Eight strings of beads form the fingers of a gripper that works in open flame. Each string ends at a small stainless steel plate, and this piece seats its last bead there. With eight in a hand, 16 are needed a year.

- The bead's nose is a ball 13 mm across, with a bell mouth for the wire, 7.6 mm wide. Its centre lies 8.5 mm from the plate's face.
- The bead must tilt up to 30° any way while the wire is slack, and be held by friction when it is tight.
- A 1 mm wire runs through the middle of the string and the plate, and pulls the bead against this piece with up to 220 N.
- The plate has a bore for each string, 6 mm across and 5 mm deep. The bores lie on a circle of 20 mm radius, 15.3 mm apart.
- No lubricant or plastic survives here.

The piece is a cup on a shank, turned from titanium grade 2, which stands the flame without lubricant or coating.

The cup has a radius of 6.53 mm, 0.03 mm more than the ball. A straight bead bears on it with the edge of its mouth, a ring of 3.8 mm radius round the wire. A cone relieves the cup's middle, so a tilted bead too bears at least 2.5 mm from the cup's axis. Against tilt the ring gains only 12% over the centre, as friction's arm is about the ball's radius wherever it bears. Against twist about the wire, the ring gives friction an arm of 3.8 mm, and the centre next to none. The rim stops 5.25 mm from the plate, which leaves the bead its 30° of tilt. The body is 13 mm across, so neighbours on the plate keep 2.3 mm between them.

The shank is 6.04 mm, a press fit in the 6 mm bore, and 4.5 mm long, so the shoulder lands before the shank touches the bottom. Steel grows more than titanium in the heat, and the fit eases. That is acceptable, as the wire pulls the socket onto the plate. The wire's hole is 1.5 mm.

The model, in FreeCAD:

```python
"""Tip socket. A cup on a shank, which is pressed in the tip plate; when heat eases the fit, the wire holds it there."""

import math
import FreeCAD as App
import Part
from FreeCAD import Vector

SEAT_BORE = 6
SEAT_DEEP = 5
BEAD_D, BEAD_PITCH, BEAD_SWING, BEAD_PLAY = 13, 8.5, 30, 0.03
THROAT_D = 1.5
CUP_RELIEF = 5
BEAD_R = BEAD_D / 2
BEAD_BACK = BEAD_PITCH - BEAD_R * math.sin(math.radians(BEAD_SWING))


def turned(points):
    """The solid of revolution about z through (radius, z) points."""
    corners = [Vector(r, 0, z) for r, z in points]
    face = Part.Face(Part.makePolygon(corners + corners[:1]))
    return face.revolve(Vector(0, 0, 0), Vector(0, 0, 1), 360)


CUP_R = BEAD_R + BEAD_PLAY
CUP_FLOOR = math.sqrt(CUP_R ** 2 - (CUP_RELIEF / 2) ** 2) - BEAD_PITCH
CUP_APEX = CUP_FLOOR + CUP_RELIEF / 2 * math.tan(math.radians(30))


def cup():
    """The hollow that bears on a ring of a bead's ball; a 120 degree cone relieves its middle."""
    ball = Part.makeSphere(CUP_R, Vector(0, 0, -BEAD_PITCH))
    relief = turned([(0, CUP_FLOOR - 1), (CUP_RELIEF / 2, CUP_FLOOR - 1), (CUP_RELIEF / 2, CUP_FLOOR), (0, CUP_APEX)])
    return ball.fuse(relief).removeSplitter()


SHANK_D, SHANK_L = SEAT_BORE + 0.04, SEAT_DEEP - 0.5

throat, shank = THROAT_D / 2, SHANK_D / 2
part = turned([(throat, -BEAD_BACK), (BEAD_R, -BEAD_BACK), (BEAD_R, 0), (shank, 0), (shank, SHANK_L - 0.3), (shank - 0.3, SHANK_L), (throat, SHANK_L)])
part = part.cut(cup())

result = part.removeSplitter()
Part.show(result)
```
